A hip joint bolts to the outside of a plastic pelvic socket, and we want a metal face between them that stays on the socket when the joint is taken off. Datum: the centre of the lower joint screw, measuring up the socket's flat.

- Two M8 joint screws, at 0 and 26 mm, pass through.
- Two M5 screws hold the plate itself, at 13 mm, 8 mm to each side. The joint's flat flange, 26 mm wide, lies over them.
- Behind the plate, steel spacers round all four screws carry the clamping through the wall: 14.9 mm outside on the M8, 8.9 on the M5. All four screws run into a threaded aluminium plate, 10 mm thick, inside the wall.
- The socket's flat is a rounded oval, 52 mm wide, from -23 to +47.

The wearer weighs up to 100 kg; a stumble gives 2.5 kN and about 350 N m. Sweat is constant. Volume is 500 a year.

The joint's flange has to lie flat over the M5 screws, so their heads must be sunk. An M5 countersink is 2.9 mm deep; in a 5 mm plate that leaves 2.1 mm of straight hole below it.

The plate is 7075-T6, milled from flat stock and anodised against sweat. The clamping runs straight from flange through plate to steel spacers, so the plate is mostly squeezed rather than bent, and an even thickness is enough.

Its outline tapers from 38 mm at the bottom to 28 at the top, and runs from -18 to +40 mm, inside the socket's oval flat. Large corner radii, 6 and 13 mm, keep sharp corners away from skin and clothing. The outer rim stands out beyond the flange by about 5 mm a side near the bottom. Left sharp, it would catch clothing, and the anodising would be weakest there, so a 0.5 mm chamfer runs all round the outer face. The M8 holes are 8.5 mm and the M5 holes 5.5, so the threads behind the wall set the position.

The part in CadQuery (millimetres):

```python
"""Hip mounting plate. The origin lies on its back, 16 mm below the lower joint screw; Y runs up the socket's flat and Z away from it."""

import cadquery as cq

MOUNT_T = 5
EDGE = 0.5  # chamfer round the outer face, which stands out beyond the flange
MOUNT_SCREWS = (16, 42)
MOUNT_PLAN = [(19, -2), (14, 56), (-14, 56), (-19, -2)]
MOUNT_CORNERS = [(x, 29) for x in (-8, 8)]

plate = (
    cq.Workplane("XY")
    .polyline(MOUNT_PLAN)
    .close()
    .extrude(MOUNT_T)
    .edges("|Z").edges("<Y").fillet(6)
    .edges("|Z").edges(">Y").fillet(13)
    .faces(">Z").edges().chamfer(EDGE)
)

plate = (
    plate.faces(">Z")
    .workplane(origin=(0, 0, MOUNT_T))
    .pushPoints([(0, s) for s in MOUNT_SCREWS])
    .hole(8.5)
    .pushPoints(MOUNT_CORNERS)
    .cskHole(5.5, 11.2, 90)
)

result = plate
```
